This part carries a track sprocket on its drive shaft. Measure everything along the shaft from the sprocket's mid-plane, outward positive.

- Shaft: 40 mm seat from −18 to 49 mm, with a 45 mm shoulder at −18. It has two opposite keys, 12 mm wide and 63 mm long, centred at 15 mm, standing 3 mm out of the shaft.
- A 54 mm end plate, drawn up by an M16 bolt in the shaft, must clamp the part against the shoulder.
- Sprocket: 15.9 mm plate with a 72.4 mm bore and six 9 mm holes on a 96 mm circle, put on from outside.
- The fixed bearing housing ends at −20 mm.
- Track horns pass at 113 mm radius.
- Torque: 275 N m continuous, 560 N m peak, both ways.
- Mud and water.
- We need 240 a year.

Reversing torque in mud calls for a tight seat, so the hub is pressed on the shaft and keyed. It is turned from C45 bar, and two 12 mm keyways are cut opposite each other, 3.3 mm deep.

The keys set the length. At 560 N m each takes 560 / 0.020 / 2 = 14 kN. On 51 mm of straight flank, 3 mm high, that is about 92 MPa, which C45 bears easily. The hub therefore runs from −18 to 50 mm. Its outer end stands 1 mm past the shaft, so the end plate clamps the hub and not the shaft.

A 116 mm flange fills the space from −18 mm to the back of the sprocket. It is 10 mm thick, enough thread for six M8 screws, and stays 2 mm clear of the housing. The 72 mm spigot in front centres the sprocket, which can be changed while the hub stays pressed on.

The part in OpenSCAD (millimetres):

```openscad
// Sprocket hub.

$fn = 192;

PLATE_16 = 15.88;
EDGE = 0.5;
SPROCKET_PCD = 96;
SPROCKET_BORE = 72;
SHAFT_D = 40;
HUB_ENDS = [-18, 50];
KEY = [12, 8];
HUB_KEYWAY = 23.3;
FLANGE_D = 116;
SCREW_D = 8;
eps = 0.01;

length = HUB_ENDS[1] - HUB_ENDS[0];

// Half section of the turned piece. Square outer corners get a lead-in chamfer.
module section() {
    flange = FLANGE_D / 2;
    spigot = SPROCKET_BORE / 2;
    bore = SHAFT_D / 2;
    bottom = HUB_ENDS[0];
    seat = -PLATE_16 / 2;
    top = HUB_ENDS[1];

    polygon([
        [bore + EDGE, bottom],
        [flange - EDGE, bottom],
        [flange, bottom + EDGE],
        [flange, seat - EDGE],
        [flange - EDGE, seat],
        [spigot, seat],
        [spigot, top - EDGE],
        [spigot - EDGE, top],
        [bore + EDGE, top],
        [bore, top - EDGE],
        [bore, bottom + EDGE]
    ]);
}

module circle_of(pcd, count, start = 0) {
    for (k = [0 : count - 1])
        rotate([0, 0, start + 360 * k / count])
            translate([pcd / 2, 0, 0])
                children();
}

difference() {
    rotate_extrude() section();

    translate([0, 0, HUB_ENDS[0] - eps]) {
        // sprocket screws
        circle_of(SPROCKET_PCD, 6)
            cylinder(d = SCREW_D, h = length + 2 * eps);

        // keyways on both sides of the bore
        linear_extrude(length + 2 * eps)
            square([2 * HUB_KEYWAY, KEY[0]], center = true);
    }
}
```
